Four M3 button-head screws on a 22 mm circle hold a carbon propeller down on its motor, and their heads would bite into the laminate. Something is needed between heads and hub to spread the clamping force. The hub is 30 mm across, and a 9.98 mm pilot on the shaft comes up through its centre, 4 mm above the hub's top; the pilot alone must centre the propeller. The screws are 16 mm long, and at least 6 mm has to remain for the thread below the 8 mm hub. Thrust lifts the propeller with up to 70 N. It lives outdoors; allow 720 a year.

A single washer under all four heads spreads their load over the whole hub, where separate washers would press only round each screw. It is laser cut from 2 mm 6061-T6, tumbled to take off the edge and anodised.

The thickness follows from the screw: 16 - 8 - 6 leaves 2 mm. Thrust adds only 70 / 4 = 17.5 N to each screw, which 2 mm of aluminium carries easily.

The outside matches the hub at 30 mm, so the 5.7 mm heads sit about 1 mm inside the edge. The bore is 10.3 mm, 0.16 mm clear of the pilot all round, so the disc can't push the propeller off centre. The four screw holes are 3.2 mm.

The model, in FreeCAD:

```python
"""Clamp disc."""

import math
import FreeCAD as App
import Part
from FreeCAD import Vector

DIAGONALS = (45, 135, 225, 315)
PILOT = 10
PROP_HUB_D = 30
PROP_PCD = 22
DISC_T = 2


def polar(r, angle):
    return r * math.cos(math.radians(angle)), r * math.sin(math.radians(angle))


PROP_SCREWS = [polar(PROP_PCD / 2, a) for a in DIAGONALS]


def sleeve(bore, outside, length):
    return Part.makeCylinder(outside / 2, length).cut(
        Part.makeCylinder(bore / 2, length + 2, Vector(0, 0, -1))
    )


disc = sleeve(PILOT + 0.3, PROP_HUB_D, DISC_T)
holes = [Part.makeCylinder(3.2 / 2, DISC_T + 2, Vector(x, y, -1)) for x, y in PROP_SCREWS]

result = disc.cut(holes)
Part.show(result)
```
